A level cross tube ties two splayed legs of a drone together and carries half of its battery tray and cargo plate. Distances count from the tube's middle.

The legs are 18 mm in diameter and lean by 20 degrees; at the tube's height their axes are 197.9 mm out on each side. A fitting on each leg takes the tube's end in a 15.1 mm bore, open from the leg inwards to 36 mm from the leg's axis. An M3 bolt crosses it, level, 26 mm from that axis. Two clamps with 15.1 mm bores sit on the tube 145 mm out.

In a hard landing the legs spread and pull on the tube with up to 1.05 kN, while each clamp pushes down with 700 N. It mustn't stay bent. Quantity 240 a year, outdoors.

The bores fix the outside at 15 mm, so wall, length and alloy are left to settle. I saw it from drawn 7075-T6 tube with a 1.5 mm wall.

Bending comes from the clamps. Each stands 27 mm inside its end bolt, so 700 N makes 19 N m; over the tube's 196 mm³ that is 97 MPa. The pull adds about 17 MPa. The bolt holes are loaded most: 1.05 kN on two walls of 1.5 mm under a 3 mm bolt is 117 MPa. All of that is far below the alloy's yield of about 500 MPa.

The length is 369.8 mm, so each end stops 13 mm from the leg's axis. Because the leg leans, its surface comes to 12.3 mm at the tube's upper edge, and the tube just clears it.

The two cross holes are 3.2 mm, drilled in a jig 171.9 mm from the middle. They run level, so they lie where bending stresses the tube least. Anodising protects it.

CAD program (CadQuery, mm):

```python
"""Brace."""

import math
import cadquery as cq


def sin(degrees): return math.sin(math.radians(degrees))


def cos(degrees): return math.cos(math.radians(degrees))


SIDES = (1, -1)
FOOT_D = 38
SKID_X = 310
SKID_D = 15
LEG_WALL = 1.5
SPLAY = 20
BRACE_Z = 327
SKID_Z = FOOT_D / 2
BRACE_AT = (BRACE_Z - SKID_Z) / cos(SPLAY)
BRACE_X = SKID_X - BRACE_AT * sin(SPLAY)
TEE_BOLT_AT = 26
CROSS_HOLE = 3.2
BRACE_SHORT = 13


def cross_drilled(d, wall, start, end, holes):
    """A tube along z, with cross holes along y at the given places."""
    tube = (
        cq.Workplane("XY", origin=(0, 0, start))
        .circle(d / 2)
        .circle(d / 2 - wall)
        .extrude(end - start)
    )
    drills = (
        cq.Workplane("XZ")
        .pushPoints([(0, at) for at in holes])
        .circle(CROSS_HOLE / 2)
        .extrude(d, both=True)
    )
    return tube.cut(drills)


BRACE = (SKID_D, LEG_WALL, BRACE_SHORT - BRACE_X, BRACE_X - BRACE_SHORT, [s * (BRACE_X - TEE_BOLT_AT) for s in SIDES])

result = cross_drilled(*BRACE)
```
